This is the blade for the two rotors that turn clockwise, seen from above; each rotor has two. The blades must fold by hand and swing out by themselves when the motor spins.

Datum: top face of the motor's bell. Each blade turns on a steel shoulder 2.8 mm across, 5.2 mm from the rotor's axis. The shoulder starts on a boss 3.7 mm across and 1.3 mm high, is 2.3 mm long, and ends under a head 4.5 mm across. The motor's shaft, 2 mm across, stands 5 mm above the datum. The next rotor's axis is 138 mm away and its blades are as long.

Hover is at 9,000 rpm and 0.3 N a blade; full throttle is 14,000 rpm and 0.7 N. Blades hit grass and fingers. Make 240,000 a year.

Pull from the spin governs. A 1.15 g blade with its centre 31 mm from the axis pulls 0.00115 × 0.031 × 1,466² = 77 N at full throttle. Across the pivot the hub has about 12.5 mm² left, so the stress is near 6 MPa. Glass-filled nylon carries that easily, stays stiff when thin and moulds in one shot.

The blade reaches 60.3 mm from its pivot, which makes a 131 mm rotor and leaves 7 mm to the next one. Its pitch falls from 21° at 12 mm out to 8° at 55 mm, since the tip moves faster. Thickness thins from 1.35 to 1.0 mm over the same length.

The hub is 6.4 mm across and clears the shaft by 1 mm. It has 0.04 mm of play a side and 0.08 mm along the shoulder, so it swings freely. Edges are 0.55 mm blunt and the tip is rounded, for fingers and for filling.

The model, in build123d:

```python
"""Blade B."""

import functools
import math
from bisect import bisect
from build123d import *

DRAFT = 0.7  # degrees, in the recess under the hub
HUB_D = 6.4
HUB_H = 4.9
BLADE = [(1, 2.4, 3.4, -2.4, 2.7, 1.9), (3, 3.4, 4.0, -3.1, 2.6, 1.8), (7, 5.0, 5.1, -4.4, 2.0, 1.5), (12, 6.2, 5.8, -6.1, 1.1, 1.35),
         (19, 6.7, 5.8, -7.4, 0.8, 1.25), (28, 6.9, 5.6, -8.0, 1.1, 1.2), (38, 6.6, 5.2, -7.4, 2.0, 1.15), (48, 6.3, 5.3, -5.6, 3.2, 1.1),
         (55, 5.6, 5.6, -3.7, 4.3, 1.0), (60.3, 4.7, 5.8, -1.0, 5.3, 0.95)]
BLADE_TIP_R = 1.5
BLADE_LAND, BLADE_CAMBER = 0.55, 0.03  # blunt edges
PIVOT_D = 2.8
PIVOT_L = 2.3
PIVOT_HEAD = 4.5
SEAT_D, SEAT_H = 3.7, 1.3  # the boss on the bell, under the hub
BLADE_PLAY = 0.08  # the hub's end play
HUB_FLOOR = SEAT_H + PIVOT_L - BLADE_PLAY


def tan(degrees):
    return math.tan(math.radians(degrees))


def post(d, z0, z1, draft=DRAFT):
    """A boss or a cored hole, d across at z1 and wider toward its root at z0."""
    root, foot = d / 2 + abs(z1 - z0) * tan(draft), Plane((0, 0, z0), z_dir=(0, 0, z1 - z0))
    return Solid.make_cone(root, d / 2, abs(z1 - z0), foot) if draft else Solid.make_cylinder(d / 2, abs(z1 - z0), foot)


def turned(*profile):
    """A solid of revolution about z on corners (r, z)."""
    return Solid.revolve(Face(Wire.make_polygon([(r, 0, z) for r, z in profile])), 360, Axis.Z)


def faired(rows, count):
    """Rows at even steps of their first number, on curves that pass through the given ones and never overshoot them."""
    steps = [b[0] - a[0] for a, b in zip(rows, rows[1:])]
    rates = [[(v - u) / h for u, v in zip(a, b)] for a, b, h in zip(rows, rows[1:], steps)]
    slopes = [rates[0], *([2 * p * q / (p + q) if p * q > 0 else 0 for p, q in zip(a, b)] for a, b in zip(rates, rates[1:])), rates[-1]]
    out = []
    for i in range(count):
        s = rows[0][0] + i * sum(steps) / (count - 1)
        k = min(bisect([r[0] for r in rows], s) - 1, len(steps) - 1)
        t, h = (s - rows[k][0]) / steps[k], steps[k]
        out.append([(1 + 2 * t) * (1 - t) ** 2 * a + t * (1 - t) ** 2 * h * p + t * t * (3 - 2 * t) * b + t * t * (t - 1) * h * q
                    for a, b, p, q in zip(rows[k], rows[k + 1], slopes[k], slopes[k + 1])])
    return out


def blade_line(row, side):
    """Points from the trailing to the leading edge on the back (1), the face (-1) or between them (0)."""
    x, y1, z1, y0, z0, thick = row
    slant = math.hypot(1, (z1 - z0) / (y1 - y0))
    return [Vector(x, y0 + (y1 - y0) * u, z0 + (z1 - z0) * u + BLADE_CAMBER * (y1 - y0) * 4 * u * (1 - u)
                   + side * slant / 2 * (BLADE_LAND + (thick - BLADE_LAND) * math.sin(math.pi * u ** 1.25) ** 0.55))
            for u in (0, 0.1, 0.25, 0.45, 0.65, 0.8, 0.92, 1 - 1e-12)]


def blade_rows():
    return faired(BLADE, 21)


def blade_bore():
    bore, well = PIVOT_D / 2 + 0.04, PIVOT_HEAD / 2 + 0.15
    return turned((0, SEAT_H), (bore, SEAT_H), (bore, HUB_FLOOR), (well, HUB_FLOOR), (well + 0.04, HUB_H + 3), (0, HUB_H + 3))


@functools.cache
def make_blade_a():
    """Turns anticlockwise, seen from above."""
    with BuildPart() as blade:
        sections = []
        for row in blade_rows():
            upper, lower = blade_line(row, 1), blade_line(row, -1)
            curves = [Edge.make_spline(line, parameters=list(range(len(line)))) for line in (upper, lower[::-1])]
            sections.append(Wire([curves[0], Edge.make_line(upper[-1], lower[-1]), curves[1], Edge.make_line(lower[0], upper[0])]))
        add(Solid.make_loft(sections))
        fillet(blade.faces().sort_by(Axis.X)[-1].edges().sort_by(SortBy.LENGTH)[:2], BLADE_TIP_R)
        add(turned((0, 0), (HUB_D / 2 - 0.1, 0), (HUB_D / 2, 2), (HUB_D / 2, 4), (HUB_D / 2 - 0.03, HUB_H), (0, HUB_H)))
        add([blade_bore(), post(SEAT_D + 0.4, -1, SEAT_H + 0.15)], mode=Mode.SUBTRACT)
    return blade.part


result = mirror(make_blade_a(), Plane.XZ)
```
